This gear drives the wheel axle of a small floor robot from a vertical shaft. Yearly number: 200,000.

Measure along the axle from the point where it crosses the vertical shaft at right angles. The axle is 3 mm steel, with a 4 mm collar whose outer face is at 5.4 mm. The turret's nylon wall, which also holds the axle's bearing, begins at 8.4 mm and must take the gear's thrust. The mate is an acetal bevel wheel with 24 teeth, module 0.6 and a 20-degree pressure angle, shifted by -0.3. Its teeth reach from 5.4 to 7.7 mm. The axle must turn twice as fast as the shaft.

Torque is 6 mN m in normal running. If everything jams it reaches 60 mN m, until a fuse trips. The space is greased but not sealed.

Twice the speed from 24 teeth gives 12 teeth here. They cover the mate's full face, from 5.4 to 7.7 mm, on cones that meet where the shafts cross. A shift of +0.3 module matches the mate and strengthens the small gear; about 0.75 mm of material remains between tooth root and axle at the thin end.

I mould it in PA6 to run against acetal. In a jam the tooth force is 60 / 3.3 = 18 N, by Lewis 18 / (2.6 x 0.55 x 0.3) = 42 MPa. That is high for nylon and acceptable only because it is brief.

The 2.95 mm bore is pressed on the axle until the small end meets the collar, so the collar sets the mesh. Tooth forces push the gear outward, away from the collar. A plain hub, 5.6 mm across, therefore carries on to 8.2 mm and runs against the turret's wall with 0.2 mm of play.

The part in CadQuery (millimetres):

```python
"""Bevel pinion. The apex of its cones at the origin. Its small end lies against the axle's collar; its hub takes the thrust to the turret's wall."""

import math
import cadquery as cq


def polar(radius, angle, about=(0, 0)):
    return about[0] + radius * math.cos(math.radians(angle)), about[1] + radius * math.sin(math.radians(angle))


THIN = 1.6
LEAD_IN = 0.3
JOURNAL = 3
JOURNAL_PRESS = 2.95
PRESSURE = math.radians(20)
BACKLASH = 0.08
SHIFT = 0.3
BEVEL_MODULE, BEVEL_WHEEL_TEETH, BEVEL_PINION_TEETH, BEVEL_FACE = 0.6, 24, 12, (5.4, 7.7)
TURRET_W = 20


def tooth_thickness(module, shift):
    return module * (math.pi / 2 + 2 * shift * math.tan(PRESSURE)) - BACKLASH / 2


def toothed(z, teeth, root, flank):
    """A gear's outline at height z, with a tooth on +x, from three (radius, half angle) points of a flank."""
    pitch, foot = 360 / teeth, math.degrees(flank[0][1])
    raised = flank[0][0] > root + 1e-6
    outline = cq.Workplane("XY", origin=(0, 0, z)).moveTo(*polar(root, -foot))
    for middle in (k * pitch for k in range(teeth)):
        up, down = ([polar(r, middle + side * math.degrees(a)) for r, a in flank] for side in (-1, 1))
        if raised:
            outline = outline.lineTo(*up[0])
        outline = outline.threePointArc(up[1], up[2]).lineTo(*down[2]).threePointArc(down[1], down[0])
        if raised:
            outline = outline.lineTo(*polar(root, middle + foot))
        if middle < (teeth - 1.5) * pitch:
            outline = outline.lineTo(*polar(root, middle + pitch - foot))
    return outline.close().val()


def bevel_flank(teeth, mate, shift):
    """The root's cone angle, and three (cone angle, half angle) points of a spherical involute."""
    cone, distance = math.atan2(teeth, mate), BEVEL_MODULE * math.hypot(teeth, mate) / 2
    base = math.asin(math.sin(cone) * math.cos(PRESSURE))
    root, tip = (cone + math.atan(BEVEL_MODULE * (shift + k) / distance) for k in (-1.25, 1))

    def unrolled(angle):
        arc = math.acos(min(math.cos(angle) / math.cos(base), 1))
        return arc / math.sin(base) - math.atan(math.tan(arc) / math.sin(base))

    low, half = max(root, base), tooth_thickness(BEVEL_MODULE, shift) / (BEVEL_MODULE * teeth) + unrolled(cone)
    return root, [(a, half - unrolled(a)) for a in (low, low + 0.4 * (tip - low), tip)]


root, flank = bevel_flank(BEVEL_PINION_TEETH, BEVEL_WHEEL_TEETH, SHIFT)
end = TURRET_W / 2 - THIN - 0.2

sections = [
    toothed(z, BEVEL_PINION_TEETH, z * math.tan(root), [(z * math.tan(cone), half) for cone, half in flank])
    for z in BEVEL_FACE
]
hub = cq.Workplane("XY", origin=(0, 0, BEVEL_FACE[1])).circle((JOURNAL + 2.6) / 2).extrude(end - BEVEL_FACE[1])

result = (
    cq.Workplane(obj=cq.Solid.makeLoft(sections, True))
    .union(hub)
    .faces(">Z")
    .workplane(origin=(0, 0, end))
    .hole(JOURNAL_PRESS)
    .faces(">Z")
    .edges(cq.selectors.RadiusNthSelector(0))
    .chamfer(LEAD_IN)
)
```
